- Leads air through a vacuum chamber's lid and clamps the manifold to it.
- Above: a manifold port, G1/4, tapped 11.1 mm deep from a flat face.
- Downward from that face: an O-ring of 14.5 mm bore and 2 mm cord, to be squeezed about 25 %; a steel washer 1.5 mm thick, bore 14.2 mm; a soft washer, 3.3 mm when clamped, bore 14 mm; the lid, 19 mm thick, hole 14.5 mm; then the same soft and steel washers again; and a G1/4 nut 9 mm high.
- The nut gets 5 N m, about 1.8 kN of pull. The tube must be held from below meanwhile.
- Passage at least 7 mm. Resin vapour, vacuum.
- Yearly need: 3,000.

Everything hangs on one axis, so this is a turned part. It starts as 15 mm stainless 304 bar, drilled through at 8 mm for the air passage.

The bar's full diameter survives only as a shoulder 1.5 mm long. It seats on the manifold, lies inside the O-ring and bears on the upper steel washer. It therefore fixes the ring's gap at 1.5 mm, 25 % of squeeze, however hard the nut is turned, and stops the atmosphere from pushing the ring inward.

Below it the body is 14 mm, a sliding fit in the washers. The clamped stack is 28.6 mm, so in a 49 mm tube the nut ends 0.9 mm short of the tip, with thread to spare above it. The pull gives 1,800 / 53 mm² = 34 MPa at the thread's root.

A hexagon socket, 8.1 mm across flats and 8 mm deep, is broached into the lower end. An 8 mm key holds the tube there without narrowing the bore.

The part in OpenSCAD (millimetres):

```openscad
// Feed tube, upright: z = 0 at its lower tip, the manifold's flat face at SHOULDER_TOP, z = 40.

$fn = 96;

PIPE_D = 13.16;
PIPE_IN = 9;
RELIEF_D = 11.5;  // behind a male pipe thread
RELIEF_W = 2;
BORE = 8;  // air passage
TUBE_D = 14;
TUBE_L = 49;
TUBE_THREAD = 12.5;
SHOULDER_D = 15;  // inside the O-ring: backs it, and stops the washer at 25 % of squeeze
SHOULDER_T = 1.5;
SHOULDER_TOP = TUBE_L - PIPE_IN;
KEY_AF = 8.1;  // socket for the 8 mm hexagon key, ISO 2936, that drives and holds the tube
KEY_DEPTH = 8;
eps = 0.01;

// Outlines of (radius, place along the axis), ready to revolve.
TUBE_NUT_END = [
    [PIPE_D / 2 - 0.9, 0],
    [PIPE_D / 2, 0.9],
    [PIPE_D / 2, TUBE_THREAD + 1.5],
    [TUBE_D / 2, TUBE_THREAD + 3],
    [TUBE_D / 2, SHOULDER_TOP - SHOULDER_T],
    [SHOULDER_D / 2, SHOULDER_TOP - SHOULDER_T]
];
TUBE_RELIEF = [
    [SHOULDER_D / 2, SHOULDER_TOP],
    [RELIEF_D / 2, SHOULDER_TOP],
    [RELIEF_D / 2, SHOULDER_TOP + RELIEF_W],
    [PIPE_D / 2, SHOULDER_TOP + RELIEF_W]
];
TUBE_CROSS_END = [
    [PIPE_D / 2, TUBE_L - 0.9],
    [PIPE_D / 2 - 0.9, TUBE_L]
];

module tube() {
    difference() {
        rotate_extrude()
            polygon(concat([[BORE / 2, 0]], TUBE_NUT_END, TUBE_RELIEF, TUBE_CROSS_END, [[BORE / 2, TUBE_L]]));
        translate([0, 0, -eps])
            cylinder(r = KEY_AF / 2 / cos(30), h = KEY_DEPTH + eps, $fn = 6);
    }
}

tube();
```
